- Separates letters that stand on edge in a desk's pigeonholes.
- Datum: front edge of the pigeonhole shelf, on its top; y back, z up.
- The shelf has a groove 6.2 wide and 3 deep that starts at y 6 and runs out behind.
- The board above has its underside at z 168, with a groove of the same width and depth from y 51 back.
- The desk's back panel stands at y 196 and is fitted afterwards, so this part can come in from behind.
- C6 envelopes, 114 deep and 162 high, lean on it; there is no other load.
- Its front edge shows whenever the desk is open.
- Indoor air, dry to damp. Four in each desk: 400 a year.

With only letters to hold, the divider can be thin. It is 6 mm oak, routed to outline, and slides into its two grooves from behind with 0.2 of play in their width.

It is 173.8 high, so it reaches into both 3 mm grooves and leaves 0.2 in all. That is enough only with the grain upright: across the grain, this height would swell 2.6. It is 183 deep, from y 10 to 193, and stops 3 short of the back panel.

The front edge stands upright for 40 mm, then sweeps back 45 in two equal arcs of about 67 radius. Above z 137 it is straight again. The top is still 138 deep, so an envelope 114 deep is supported over its full depth. The open arcs are easy for a router to follow and leave no thin points.

The part in CadQuery (millimetres):

```python
"""Divider. The origin is its lower front corner, midway in its thickness: at y 10, z -3 from the brief's datum."""

import cadquery as cq

FIT = 0.2  # play in glued joints
PLY = 4
DEPTH = 390
BACK_Y = DEPTH - PLY
TOP_Z = 926
BOARD = 20
LAP_GAP = 3
PIGEON_Y = 190
PIGEON_Z = 738
DIVIDER = 6
DIVIDER_LET = 3
DIVIDER_SWEEP = 45
DIVIDER_TOE = 40
DIVIDER_RISE = 50
DIVIDER_Y = PIGEON_Y + 10

high, deep = TOP_Z - BOARD - PIGEON_Z + 2 * DIVIDER_LET - FIT, BACK_Y - DIVIDER_Y - LAP_GAP
toe, rise = DIVIDER_TOE, DIVIDER_RISE
divider = (
    cq.Workplane("YZ")
    .moveTo(deep, 0)
    .lineTo(0, 0)
    .lineTo(0, toe)
    .tangentArcPoint((DIVIDER_SWEEP / 2, toe + rise), relative=False)
    .tangentArcPoint((DIVIDER_SWEEP, toe + 2 * rise), relative=False)
    .lineTo(DIVIDER_SWEEP, high)
    .lineTo(deep, high)
    .close()
    .extrude(DIVIDER / 2, both=True)
)

result = divider
```
